- Keeps a robot's rocker parallel to its turret. Datum: first pivot, x toward the second, 780 mm away; z across, from the rod's middle plane.
- Each end turns on two taper roller bearings, 25 × 47 × 15, with a 32 × 42 × 7 seal on the pin's side and a cap with four M4 on a 58 mm circle on the other. Length over each end: 48 mm.
- The pins come from opposite sides: from +z at the first end, from −z at the second.
- When the robot's arm lies on its rear buffer, a round hub of 115 mm radius crosses the rod's plane, its centre at (363, 74).
- Load 0.9 kN at rest; once in a crash, a push of 25 kN without yielding.
- Dusty hall. 300 pieces a year.

A straight rod is ruled out: the hub's centre comes within 74 mm of the line between the pivots, and its radius is 115. So the rod is a dog-leg, bent away from the hub, and stays about 70 mm clear of it.

The bend costs strength. Its middle lies about 187 mm off the line of the push, so 25 kN brings 4.7 kN m. The section there is about 75 mm deep and 26 thick, with 5 mm panels sunk in both sides: a section modulus of some 21 cm³. As a simple beam it sees about 240 MPa with the direct push. Ductile iron yields at 320; A356 at 165 would not do. Nor does the push buckle it sideways: a straight strut as long as the rod, 0.88 m, with the 4 cm⁴ of its weakest section, holds about 85 kN, and even if the bend halves that, it stands.

Sand casting parts at the middle plane, with draft both ways and cored eyes. The eyes are 76 mm across. Each is bored 47 mm, 38 deep, from the cap's side, and 42 mm for the seal from the other, so the bearings rest against a shoulder.

CAD program (build123d, mm):

```python
"""Rear rod."""

import math
from functools import cache
from typing import NamedTuple
from build123d import *

ARM_LENGTH, FOREARM_LENGTH = 780, 830
DRAFT, STOCK, LEAD = 1.5, 3, 0.8  # foundry draft, machining stock, lead-in chamfer
EDGE_BREAK = 0.8  # where a milled face runs out on a cast wall, whose place scatters
PITCH = {3: 0.5, 4: 0.7, 5: 0.8, 6: 1, 8: 1.25, 10: 1.5, 12: 1.75, 16: 2, 20: 2.5}
CORE = {3: 2.5, 4: 3.3, 5: 4.2, 6: 5, 8: 6.8, 10: 8.5, 12: 10.2, 16: 14}
WAYS = {"+X": (1, 0, 0), "-X": (-1, 0, 0), "+Y": (0, 1, 0), "-Y": (0, -1, 0), "+Z": (0, 0, 1), "-Z": (0, 0, -1)}
ORIGIN = (0, 0)


def polar(r, angle, about=ORIGIN):
    return (about[0] + r * math.cos(math.radians(angle)), about[1] + r * math.sin(math.radians(angle)))


def ring(pcd, count, start=0, about=ORIGIN):
    return [polar(pcd / 2, start + 360 * k / count, about) for k in range(count)]


def moved(point, by):
    return (point[0] + by[0], point[1] + by[1])


def both(v):
    return (-v, v)


def facing(way, point, level):
    """The place on a face that looks along `way` at `level`; point holds the other two coordinates."""
    at = list(point)
    at.insert("XYZ".index(way[1]), level)
    return Plane(origin=at, x_dir=(0, 1, 0) if way[1] == "X" else (1, 0, 0), z_dir=WAYS[way]).location


class Holes(NamedTuple):
    """Like holes, drilled into a face. With a thread, d is the tap drill."""

    way: str
    level: float
    points: list
    d: float
    depth: float
    thread: float = 0
    tap: float = 0
    sink: tuple = ()  # counterbore or spot face: diameter, depth below the level, metal above it
    reamed: bool = False
    pitch: float = 0
    cone: float = 0  # countersink
    frame: Location = Location()  # of a slanted face

    def mouths(self):
        return [self.frame * facing(self.way, p, self.level) for p in self.points]

    def places(self, lift=0):
        """Where screws bear: on the face, or on the floor of the counterbore."""
        return [mouth * Pos(0, 0, lift - (self.sink[1] if self.sink else 0)) for mouth in self.mouths()]


class Seat(NamedTuple):
    """A machined round face or bore: its floor lies at level, its mouth `depth` above. The middle is open over `hollow`."""

    way: str
    level: float
    at: tuple
    d: float
    depth: float
    hollow: float = 0
    fit: bool = False  # finished to H7, with a lead-in
    cored: float = 0  # cast as a pocket of this diameter


class Flat(NamedTuple):
    """A milled oblong face or pocket between two corners."""

    way: str
    level: float
    low: tuple
    high: tuple
    depth: float
    corner: float = 11


class Rim(NamedTuple):
    """The broken outer edge of a round machined face. arc: the bearings, seen from the tool, between which it stands free."""

    way: str
    level: float
    at: tuple
    r: float
    arc: tuple = (0, 360)


def drafted(r, height, draft=DRAFT):
    """What is left of a boss's radius at a height over the parting."""
    return r - abs(height) * math.tan(math.radians(draft))


def tapped(way, level, points, size, length, through=False, **more):
    return Holes(way, level, points, CORE[size], length + (4 if through else 3) * PITCH[size], size, length + 2 * PITCH[size] * through, **more)


def turned(profile, angle=360):
    """A solid of revolution about Z from (diameter, z) corners."""
    with BuildPart() as part:
        with BuildSketch(Plane.XZ):
            Polygon(*[(d / 2, z) for d, z in profile], align=None)
        revolve(axis=Axis.Z, revolution_arc=angle)
    return part.part


def drill(*groups):
    """Takes holes out of the part that is being built."""
    for h in groups:
        over = h.sink[2] if h.sink else 0
        side, z = [], over
        if h.sink:
            z = -h.sink[1]
            side += [(h.sink[0], over), (h.sink[0], z)]
        if h.cone:
            z = -(h.cone - h.d) / 2
            side += [(h.cone, 0)]
        if h.thread:
            side += [(h.thread, z), (h.thread, -h.tap)]
            z = -h.tap
        side += [(h.d, z), (h.d, -h.depth), (0, -h.depth - 0.3 * h.d), (0, over)]
        tool = turned(side)
        add([mouth * tool for mouth in h.mouths()], mode=Mode.SUBTRACT)


def machine(*cuts):
    """Takes seats, flats and edge breaks out of the part that is being built."""
    for c in cuts:
        if isinstance(c, Flat):
            (u0, v0), (u1, v1) = c.low, c.high
            tool = facing(c.way, ((u0 + u1) / 2, (v0 + v1) / 2), c.level) * prism(oblong((u0 - u1) / 2, (v0 - v1) / 2, (u1 - u0) / 2, (v1 - v0) / 2, c.corner), 0, c.depth)
        elif isinstance(c, Rim):
            (start, end), inner, outer = c.arc, 2 * (c.r - 2 * EDGE_BREAK), 2 * (c.r + EDGE_BREAK)
            tool = facing(c.way, c.at, c.level) * Rot(0, 0, start) * turned([(inner, EDGE_BREAK), (outer, EDGE_BREAK), (outer, -2 * EDGE_BREAK)], end - start)
        else:
            mouth = [(c.d, c.depth - LEAD), (c.d + 2 * LEAD, c.depth)] if c.fit else [(c.d, c.depth)]
            tool = facing(c.way, c.at, c.level) * turned([(0, 0), (c.d, 0), *mouth, (0, c.depth)])
        add(tool, mode=Mode.SUBTRACT)


def disc(at, r):
    with BuildSketch() as sketch:
        with Locations(at):
            Circle(r)
    return sketch.sketch


def outline(*corners):
    """A polygon of (x, y) or (x, y, radius) corners."""
    clockwise = sum(a[0] * b[1] - b[0] * a[1] for a, b in zip(corners, corners[1:] + corners[:1])) < 0
    with BuildSketch() as sketch:
        Polygon(*[c[:2] for c in corners[::-1 if clockwise else 1]], align=None)
        for x, y, r in (c for c in corners if len(c) == 3 and c[2]):
            fillet(sketch.vertices().sort_by_distance((x, y, 0))[0], r)
    return sketch.sketch


def oblong(x0, y0, x1, y1, r=0):
    return outline((x0, y0, r), (x1, y0, r), (x1, y1, r), (x0, y1, r))


def prism(shape, low, high, plane=Plane.XY):
    with BuildPart() as part:
        extrude(plane.offset(low) * shape, high - low, dir=plane.z_dir)
    return part.part


def cone(shape, height, edge=0, draft=DRAFT):
    """The shape drawn up from Z = 0 with draft, its top rim rounded."""
    with BuildPart() as part:
        extrude(shape.face(), height, taper=draft)
        if edge:
            fillet(part.faces().filter_by(Plane.XY).sort_by(Axis.Z)[-1].edges(), edge)
    return part.part


def slab(shape, low, high, parting=0, edge=0):
    """The shape at the parting, drawn to both sides with draft."""
    with BuildPart() as part:
        add(Pos(0, 0, parting) * cone(shape, high - parting, edge))
        add(Pos(0, 0, parting) * cone(shape, parting - low, edge).mirror(Plane.XY))
    return part.part


def recess(shape, mouth, floor, edge=0, draft=DRAFT):
    """The sand that forms a pocket: the shape at its mouth, narrowing to the floor."""
    body = cone(shape, abs(floor - mouth), edge, draft)
    return Pos(0, 0, mouth) * (body if floor > mouth else body.mirror(Plane.XY))


def blend(part, radius, where=None):
    """Fillets the edges that the last feature made where it met the part."""
    fillet([e for e in part.edges(Select.NEW) if not where or where(e.center())], radius)


EYE = 48
EYE_R = 38
ROD_BEARING, ROD_SEAL = (25, 47, 15, 11.5), (32, 42, 7)  # bore, outside, width, and width of the cup
EYE_LIP, EYE_CORE = 10, 36
CAP_PCD = 58
CAP_POINTS = ring(CAP_PCD, 4, 45)


def eye_cuts(at, way):
    """Both faces of a rod's eye with their rims, the seat for its bearings, which opens toward `way`, and that for its seal."""
    out, back = (1, "-Z") if way == "+Z" else (-1, "+Z")
    return [Seat("+Z", EYE / 2, at, 2 * EYE_R + 6, STOCK + 1, EYE_CORE), Seat("-Z", -EYE / 2, at, 2 * EYE_R + 6, STOCK + 1, EYE_CORE),
            Seat(back, out * (EYE_LIP + 1 - EYE / 2), at, ROD_SEAL[1], EYE_LIP + 1, EYE_CORE, True), Seat(way, out * (EYE_LIP - EYE / 2), at, ROD_BEARING[1], EYE - EYE_LIP, EYE_CORE, True),
            *[Rim(side, z, at, drafted(EYE_R, z)) for side, z in zip(("-Z", "+Z"), both(EYE / 2))]]


def eye_holes(at, way):
    return tapped(way, EYE / 2 if way == "+Z" else -EYE / 2, [moved(p, at) for p in CAP_POINTS], 4, 10)


ELBOW_EYE = (ARM_LENGTH, 0)
TIP = (-FOREARM_LENGTH, 0)
REAR_EYES, UPPER_EYES = ((ORIGIN, "-Z"), (ELBOW_EYE, "+Z")), ((ORIGIN, "-Z"), (TIP, "-Z"))
REAR_ROD_CUTS, UPPER_ROD_CUTS = ([c for eye in eyes for c in eye_cuts(*eye)] for eyes in (REAR_EYES, UPPER_EYES))
REAR_CLAMPS = Holes("+Z", 13, [(72, -66), (700, -28)], 5, 28)  # for the fixture
REAR_ROD_HOLES, UPPER_ROD_HOLES = ([eye_holes(*eye) for eye in eyes] for eyes in (REAR_EYES, UPPER_EYES))


def eye_core(at):
    return slab(disc(at, EYE_CORE / 2 + 1), -EYE, EYE)


def rod_eye(at):
    return slab(disc(at, EYE_R), -EYE / 2 - STOCK, EYE / 2 + STOCK)


@cache
def rear_rod_pattern():
    with BuildPart() as rod:
        add(slab(outline((21, 21), (224, -172, 150), (771, 23), (789, -23), (206, -259, 190), (-21, -21)), -13, 13, edge=3))
        panel = outline((46, -17, 8), (222, -184, 160), (728, -3, 6), (739, -33, 6), (208, -247, 180), (19, -47, 8))
        add([recess(panel, way * 13, way * 8, draft=40) for way in (1, -1)], mode=Mode.SUBTRACT)
        for at, _ in REAR_EYES:
            add(rod_eye(at))
            blend(rod, 4)
    return rod.part


with BuildPart() as rod:
    add(rear_rod_pattern())
    add([eye_core(at) for at, _ in REAR_EYES], mode=Mode.SUBTRACT)
    machine(*REAR_ROD_CUTS)
    drill(REAR_CLAMPS, *REAR_ROD_HOLES)

result = rod.part
```
